- A scanner guard wraps round the front of a driverless truck. This part joins one flank of the guard to the truck's body, and must let the guard come off for repair.
- Origin: the point where the body's rounded corner ends and its flat side begins. Lengths run rearward, heights from the floor.
- Body: 8 mm steel wall, from 30 to at least 306 high, with M8 threads at lengths 34 and 207, both 168 high.
- Guard: two flat rails, 8 mm thick, with undersides at 82 and 125. They end at length 228, and their inner edges run 6 mm off the body.
- Load: about 10 kg of guard per side, centred some 150 mm ahead of the front thread, plus light knocks.
- Screwdriver and socket come from the side.
- 600 a year.

Six millimetres separate the rails from the body, so a flat 6 mm plate fills the gap and both rails are welded to its face. Mild steel is ample. Ten kilograms at 150 mm, held by bolts 173 apart, put only about 0.18 kN on the front bolt and 0.09 kN on the rear one.

The plate is 224 x 145. It starts 4 mm behind the body's rounded corner, because ahead of that the rails curve inward with the body and would run into a flat plate, and it ends level with the rails. Its height, from 45 to 190, takes in both rails.

The two 9 mm holes lie 35 above the upper rail's top. A 24 mm washer and a socket therefore fit without touching the rail, and the guard comes off with two bolts a side.

Laser cutting makes the plate in one step, with corners rounded by 8. It needs no bend, so left and right are the same piece.

The model, in build123d:

```python
"""Guard mount. x runs rearward, with the brief's origin at x = -620; y = 0 is the middle of the plate's thickness; z is the height from the floor."""

import math
from functools import cache
from build123d import *

CLEAR = {3: 3.4, 4: 4.5, 5: 5.5, 6: 6.6, 8: 9, 10: 11, 12: 13.5, 16: 17.5}  # ISO 273, medium
FRONT = -760
CORNER = 140
GUARD_END = -392
MOUNT_T = 6
GUARD_BOLTS = [(-586, 168), (-413, 168)]


def out(y, spots, way=None):
    return [Pos(x, y, z) * Rot(-90 * (way or math.copysign(1, y)), 0, 0) for x, z in spots]


def flank(y):
    """Sketch plane (x, z); it extrudes toward -y."""
    return Plane.XZ.offset(-y)


def outline(plane, *points):
    """A polygon; a third number rounds that corner."""
    with BuildSketch(plane) as sketch:
        Polygon(*[p[:2] for p in points], align=None)
        for p in points:
            if len(p) > 2 and p[2]:
                fillet(sketch.vertices().sort_by_distance((p[0], p[1], 0))[0], p[2])
    return sketch.sketch


def slab(plane, t, *points, mode=Mode.ADD):
    """Extrudes a polygon from a plane."""
    extrude(outline(plane, *points), amount=t, dir=plane.z_dir, mode=mode)


def rect(u0, u1, v0, v1, r=0):
    return [(u0, v0, r), (u1, v0, r), (u1, v1, r), (u0, v1, r)]


def drill(d, places, depth):
    with Locations(*places):
        Cylinder(d / 2, depth, align=(Align.CENTER, Align.CENTER, Align.MAX), mode=Mode.SUBTRACT)


@cache
def make_guard_mount():
    with BuildPart() as plate:
        slab(flank(MOUNT_T / 2), MOUNT_T, *rect(FRONT + CORNER + 4, GUARD_END, 45, 190, 8))
        drill(CLEAR[8], out(MOUNT_T / 2, GUARD_BOLTS), MOUNT_T)
    return plate.part


result = make_guard_mount()
```
